A plastic cover under a robot's base plate is held at its far tip by one screw. This part gives that screw a thread.

- Datum: z runs down from the plate's underside; x points outward, and x = 0 is where the cover's screw enters the post, 17 mm down.
- Plate: two countersunk M4 x 35 screws come down through its 25 mm, at x = -35 and -25.
- Cover: its inner face leans inward by 3° toward the bottom and lies 0.25 mm outside x = 0 at the screw. Seen from above it is round, with a radius of 77.5 mm at that height. A metal sleeve in the cover bridges that gap and bears on the post.
- Cover screw: M5 x 12, square to the leaning face.
- Behind: a motor ends at x = -76.
- Load: a hand pulling on the cover, 100 N.
- Dry hall, wiped down. 900 needed a year.

Pulling outward, a hand's 100 N acts 17 mm below the plate, so 1.7 Nm try to tip the post over its outer edge. With the screws 26 and 36 mm from that edge, the further one feels about 30 N. A pull straight down is harder: it pries the post over its rear edge with 100 N x 42 mm = 4.2 Nm, and the screws stand only 7 and 17 mm from that edge, so the outer one feels about 210 N. A tightened M4 clamps with over 2,000 N. Strength is no issue; access and a square seat are.

The post is a small block milled from 6061, 42.9 long at the top, 12 wide and 25 high, and tumbled to take off its edges. Its outer face leans by the cover's 3°, so the sleeve lands flat and the screw clamps metal on metal instead of squeezing plastic. A flat face of the full 12 mm would be too wide for the round cover: at its upright edges, 6 mm off the middle, the cover has curved in by 0.23 mm and would leave only 0.01 mm, so a slightly thick wall would rest on them before the sleeve lands. Those two edges therefore have 2 mm chamfers, which leave 0.14 mm at the sides of the flat, and 8 mm of flat for the sleeve, 7 mm across.

The M5 thread is 12 deep, and its hole runs in to about x = -16. The M4 holes reach as deep as that hole lies, so they must stand behind it, and at x = -25 they clear it. The lower rear corner is rounded to 6 mm.

The model, in CadQuery:

```python
"""Cover post. Takes the screw at the cover's tip; x = 0 at that screw, z down from the plate"""

import math
import cadquery as cq

COVER_T = 3.15
COVER_DRAFT = 3
COVER_SCREW_DROP = 17
POST_GAP = 0.25
POST, POST_SCREWS = (42, 12, 25), (-35, -25)
POST_CHAMFER = 2  # keeps the outer face's upright edges off the round cover
PITCH = {2.5: 0.45, 3: 0.5, 4: 0.7, 5: 0.8, 6: 1, 8: 1.25, 10: 1.5, 12: 1.5, 16: 1.5}  # M12 and M16 are fine threads
TAP_DRILL = {2.5: 2.05, 3: 2.5, 4: 3.3, 5: 4.2, 6: 5, 8: 6.8, 10: 8.5, 12: 10.5, 16: 14.5}


def tapped(size, depth):
    """The cutter of a tapped hole, from the origin up along z."""
    core, end = TAP_DRILL[size], depth + round(3 * PITCH[size], 1)
    return (
        cq.Workplane("XZ")
        .polyline([
            (0, 0),
            (size / 2, 0),
            (size / 2, depth),
            (core / 2, depth),
            (core / 2, end),
            (0, end + 0.3 * core),
        ])
        .close()
        .revolve(360, (0, 0, 0), (0, 1, 0))
    )


length, width, height = POST
draft = math.radians(COVER_DRAFT)
lean = math.tan(draft)

# The cover's screw runs square to the leaning outer face
inset = (COVER_T + POST_GAP) * math.sin(draft)
POST_HOLE = (inset * math.sin(draft), 0, COVER_SCREW_DROP - inset * math.cos(draft))

post = (
    cq.Workplane("XZ")
    .polyline([
        (-length, 0),
        (COVER_SCREW_DROP * lean, 0),
        ((COVER_SCREW_DROP - height) * lean, height),
        (-length, height),
    ])
    .close()
    .extrude(width / 2, both=True)
    .faces("<X").edges(">Z").fillet(6)
    .faces(">X").edges("<Y or >Y").chamfer(POST_CHAMFER)
)
post = post.cut(tapped(5, 12).rotate((0, 0, 0), (0, 1, 0), -90 - COVER_DRAFT).translate(POST_HOLE))
for x in POST_SCREWS:
    post = post.cut(tapped(4, 13).translate((x, 0, 0)))

result = post
```
